Please design the seat for a bumper roller on a scrubber's brush deck.

The seat stands on the flat brim of the deck's plastic cover, which runs from radius 258 to 292 mm about the brush axis. An arm under the brim backs it, with 6.6 mm clearance holes 273 mm out from that axis along the roller's line, and 28 mm either side of it. Arm and cover are 8.1 mm thick together.

The roller is 125 mm across and 22 high, and turns about an upright axis at radius 335. Its hollow axle has an 8.4 mm bore and a foot 22 mm across and 2 mm high, on which the roller rests. The machine can push the roller against a wall with 600 N, 13 mm above the seat's top. Water and detergent reach everything here. Make 200 a year.

With the roller turning 2 mm above it, the top has to stay flat. So the plate carries the threads itself: two M6 for screws that come up through arm and brim, and one M8 for the roller's axle screw. M6 × 16 screws end just below the top face.

The threads set the thickness. At 8 mm the M8 has one diameter of engagement. Strength would need less: 600 N acts 17 mm above the plate's middle, and 10 N m on the 33 mm of metal beside the M8 hole gives about 29 MPa.

The outline is 92 mm wide on the brim, to spread the load over both screws, and tapers to 24 mm at its tip, just past the axle. It is laser-cut from S235, which takes threads better than a soft sheet alloy, then tapped, tumbled and zinc plated against the wet.

The part in build123d (millimetres):

```python
"""Roller bracket."""

from build123d import *

UP = (0, 0, 1)
CUT = Mode.SUBTRACT
ROLLER_BRACKET_T = 8
DECK_ROLLER_R = 335
ROLLER_SCREWS = [(273, -28), (273, 28)]


def outline(*corners):
    """A sketch through corners (x, y) or (x, y, radius)."""
    with BuildSketch() as sketch:
        with BuildLine():
            Polyline(*[c[:2] for c in corners], close=True)
        make_face()
        for x, y, radius in (c for c in corners if len(c) > 2):
            fillet(sketch.vertices().sort_by_distance((x, y, 0))[0], radius)
    return sketch.sketch


def holes(d, points, z0=-300, z1=300):
    """Holes along z."""
    add([Solid.make_cylinder(d / 2, z1 - z0, Plane((x, y, z0))) for x, y in points], mode=CUT)


r = ROLLER_SCREWS[0][0]
side = [(r - 13, 46, 6), (r + 15, 46, 10), (DECK_ROLLER_R + 16, 12, 10)]
with BuildPart() as p:
    extrude(outline(*side, *[(x, -y, radius) for x, y, radius in side[::-1]]), ROLLER_BRACKET_T, dir=UP)
    holes(6, ROLLER_SCREWS)
    holes(8, [(DECK_ROLLER_R, 0)])

result = p.part
```
